The lid closes the electronics tub of a robotic lawn mower and carries its control console. Positions are in mm: x from the middle, y back from the rear axle, z above the ground.

- Tub rim: z 180, 280 × 492 with 36 corners, centred at y −146. A silicone seal in its groove stands 0.7 proud.
- Tub screws, 4.2 mm, outside the seal: (±52,−401), (±149,−345), (±149,−250), (±149,−160), (±149,−60), (±149,60), (±60,109).
- Leads inside reach z 209. Magnets pass overhead at z 217.
- Console: foot flange 174 wide outside and 158 inside, from y −292 to −21, on 2 mm foam squeezed to 1.4. Screws at (±92.5,−200), (±83,−95), (0,−297.5), (0,−15.5). A 70 mm carriage at (0,−185) rises through it.
- Camera stand: screws at (±30,−373); 12 mm cable grommet at (0,−362).
- Three sensor boards underneath at (±112,−245) and (0,70), screws 16 ahead and behind.
- Loads: 200 N down or 540 N up on the console, 100 N backward on the stand.
- IP55, outdoors, 4,000 a year.

The lid must seal a long rim, stay under the magnets and carry a console that is pushed and pulled. I mould it in PP-GF30, which is stiff and does not swell in the wet, with 3 mm walls.

A flat flange presses the seal, and a 4 mm lip centres the lid in the tub. The fourteen screws lie outside the seal, so their holes need no sealing. Each sits in an ear between two gussets, which keep the flange from bending between seal and screw.

The roof is at z 214: 2 mm over the leads inside, and 3 mm under the magnets. Its opening follows the console's outline. A rim 8 mm deep stiffens that edge, because the console's load arrives there, and two crosswise ribs stiffen the roof.

The eight bosses for console and stand rise 1.4 mm above the roof. They are hard stops, so the foam is squeezed by 30 % however tight the screws are. Six smaller bosses hold the sensor boards.

The part in CadQuery (millimetres):

```python
"""Chassis lid."""

import math
import cadquery as cq

SIDES = (1, -1)


def both(points):
    """Each point and its mirror image across the middle."""
    return [(side * p[0], *p[1:]) for p in points for side in SIDES]


WALL = 3
COVE = WALL / 2
ROOT = 0.8
DRAFT = 1.5
BIG = dict(d=4.2, head=8, high=3.5, pilot=3.3, clear=5, boss=8.6)
SMALL = dict(d=2.9, head=5.5, high=2.4, pilot=2.3, clear=3.5, boss=6)
CONSOLE = [(0, -279), (34, -274), (60, -254), (73, -222), (74, -180), (68, -120), (59, -62), (53, -42), (38, -36), (0, -34)]
HALL_BOARDS = both([(112, -245)]) + [(0, 70)]
TUB_SIZE, TUB_Y, TUB_CORNER = (280, 492), -146, 36
RIM_Z = 180
LID_Z = 214
RIM_OUT = 5.6
LID_SCREWS = both([(52, -401), *[(149, y) for y in (-345, -250, -160, -60, 60)], (60, 109)])
LID_EAR = 18
SQUEEZED = 1.4
CONSOLE_SCREWS = both([(92.5, -200), (83, -95)]) + [(0, -297.5), (0, -15.5)]
STAND_SCREWS = both([(30, -373)])
LID_GROMMET, GROMMET_HOLE = (0, -362), 12  # the camera lead's plug passes this hole; its grommet is slit
LID_GATE = (100, -146)
HALL = dict(size=(26, 40), z=LID_Z - WALL - 8, holes=[(0, 16), (0, -16)], socket=(-8, 0), sensors=8)


def lean(height, draft=DRAFT):
    return abs(height) * math.tan(math.radians(draft))


def rounded(width, length, radius):
    """A rectangle with round corners, about the origin."""
    outline = cq.Sketch().rect(width, length)
    return outline.vertices().fillet(radius) if radius else outline


def stack(width, length, radius, levels, at=(0, 0)):
    """A rounded block through levels of (z, how much smaller all round)."""
    rims = [
        rounded(width - 2 * less, length - 2 * less, radius and radius - less).moved(cq.Location(cq.Vector(*at, z)))
        for z, less in levels
    ]
    return cq.Workplane("XY").placeSketch(*rims).loft(ruled=True)


def slab(width, length, radius, z0, z1, draft=DRAFT, at=(0, 0)):
    """A rounded block of the given size at z0 that narrows toward z1."""
    return stack(width, length, radius, [(z0, 0), (z1, lean(z1 - z0, draft))], at)


def peg(d, z0, z1, draft, points):
    """Round posts or holes, d across at z0, that narrow toward z1; a negative draft widens them."""
    end = d / 2 - math.copysign(lean(z1 - z0, abs(draft)), draft)
    post = cq.Solid.makeCone(d / 2, end, abs(z1 - z0), cq.Vector(0, 0, z0), cq.Vector(0, 0, z1 - z0))
    return cq.Workplane("XY").pushPoints(points).eachpoint(lambda at: post.moved(at))


def gusset(reach, z0, z1, thick=2.2):
    """A three-cornered rib along +x, reach long at z0, that runs out at z1."""
    return (
        cq.Workplane("XY", origin=(reach / 2, 0, z0))
        .rect(reach, thick)
        .workplane(offset=z1 - z0)
        .center(0.5 - reach / 2, 0)
        .rect(1, thick - 2 * lean(z1 - z0, 0.55))
        .loft()
    )


def console_rim(out, z):
    """The console's plan, out larger all round, at a height."""
    line = [cq.Vector(x, y, 0) for x, y in CONSOLE + [(-x, y) for x, y in CONSOLE[-2:0:-1]]]
    steps = [(line[(k + 1) % len(line)] - p).Length for k, p in enumerate(line)]
    ways = [(line[(k + 1) % len(line)] - p).normalized() + (p - line[k - 1]).normalized() for k, p in enumerate(line)]
    points = [p + cq.Vector(w.y, -w.x, 0).normalized() * out + cq.Vector(0, 0, z) for p, w in zip(line, ways)]
    spline = cq.Edge.makeSpline(points, periodic=True, parameters=[sum(steps[:k]) for k in range(len(steps) + 1)])
    return cq.Wire.assembleEdges([spline])


def console_body(*levels):
    return cq.Solid.makeLoft([console_rim(out, z) for out, z in levels], True)


def pilot(size, z0, z1, points):
    """The pilot holes of thread-forming screws, from their mouths at z0."""
    return peg(size["pilot"], z0, z1, 0.52, points)


def tub_outline(out, z0, z1, draft=0.0):
    """The chassis' plan, out larger than the tub's wall at its rim."""
    return slab(TUB_SIZE[0] + 2 * out, TUB_SIZE[1] + 2 * out, TUB_CORNER + out, z0, z1, draft, (0, TUB_Y))


def lid_body(depth, foot):
    less = 2.6 + depth
    body = stack(*TUB_SIZE, TUB_CORNER, [(foot, less), (LID_Z - 7 - 0.4 * depth, less + 0.8), (LID_Z - depth, less + 7.5 - 0.6 * depth)], (0, TUB_Y))
    return (
        body.edges()
        .filter(lambda e: e.BoundingBox().zlen < 0.01 and e.Center().z > foot + 1)
        .fillet(2 * WALL - depth)
    )


def hall_screws():
    return [(x + u, y + v) for x, y in HALL_BOARDS for u, v in HALL["holes"]]


top, under, bosses = RIM_Z + WALL, LID_Z - WALL, CONSOLE_SCREWS + STAND_SCREWS

lid = (
    tub_outline(RIM_OUT, RIM_Z, top)
    .union(lid_body(0, RIM_Z + 1))
    .union(tub_outline(-3.4, RIM_Z + 1, RIM_Z - 4, 3))  # the lip centres it in the tub
)
lid = lid.edges(
    cq.selectors.BoxSelector(
        (-TUB_SIZE[0] / 2, TUB_Y - TUB_SIZE[1] / 2, top - 0.1),
        (TUB_SIZE[0] / 2, TUB_Y + TUB_SIZE[1] / 2, top + 0.1),
        boundingbox=True,
    )
).fillet(COVE)
lid = lid.union(peg(10, LID_Z - 1, LID_Z + SQUEEZED, 10, [LID_GATE]))

# each ear hangs between two gussets
ear = slab(18, LID_EAR + 1, 2, RIM_Z, top, 0, (-3.5, 0))
for side in SIDES:
    ear = ear.union(gusset(18.5, top - 0.5, top + 18).translate((-14.2, side * (LID_EAR / 2 - 1.1), 0)))
ears = []
for x, y in LID_SCREWS:
    angle = 90 - math.copysign(90, x) if abs(x) > 100 else math.copysign(90, y)
    ears.append(ear.val().moved(cq.Location(cq.Vector(x, y, 0), cq.Vector(0, 0, 1), angle)))
lid = lid.union(cq.Workplane("XY").newObject(ears))

lid = lid.cut(lid_body(WALL, RIM_Z - 5))
lid = lid.union(peg(BIG["boss"] + 0.3, LID_Z + SQUEEZED, LID_Z - 15, 0.52, bosses))
lid = lid.union(peg(SMALL["boss"], HALL["z"], under + 1, -0.7, hall_screws()))
lid = (
    lid.edges("%CIRCLE")
    .filter(lambda e: abs(e.Center().z - under) < 0.01 and e.radius() < BIG["boss"])
    .fillet(ROOT)
)

lid = lid.union(console_body((6.3, under - 8), (6.5, under + 1)))  # stiffens the gasket's seat
lid = lid.cut(console_body((4.2, under - 9), (4, under), (4, LID_Z + 1)))
for long, y in ((170, -325), (264, 15)):
    lid = lid.union(slab(long, 2, 0, under + 1, under - 8, 0.5, (0, y)))

lid = lid.cut(pilot(BIG, LID_Z + SQUEEZED, LID_Z - 12.8, bosses))
lid = lid.cut(pilot(SMALL, HALL["z"], under + 0.8, hall_screws()))
lid = lid.cut(cq.Workplane("XY", origin=(0, 0, RIM_Z)).pushPoints(LID_SCREWS).circle(BIG["clear"] / 2).extrude(WALL))
lid = lid.cut(cq.Workplane("XY", origin=(*LID_GROMMET, under)).circle(GROMMET_HOLE / 2).extrude(WALL))

result = lid
```
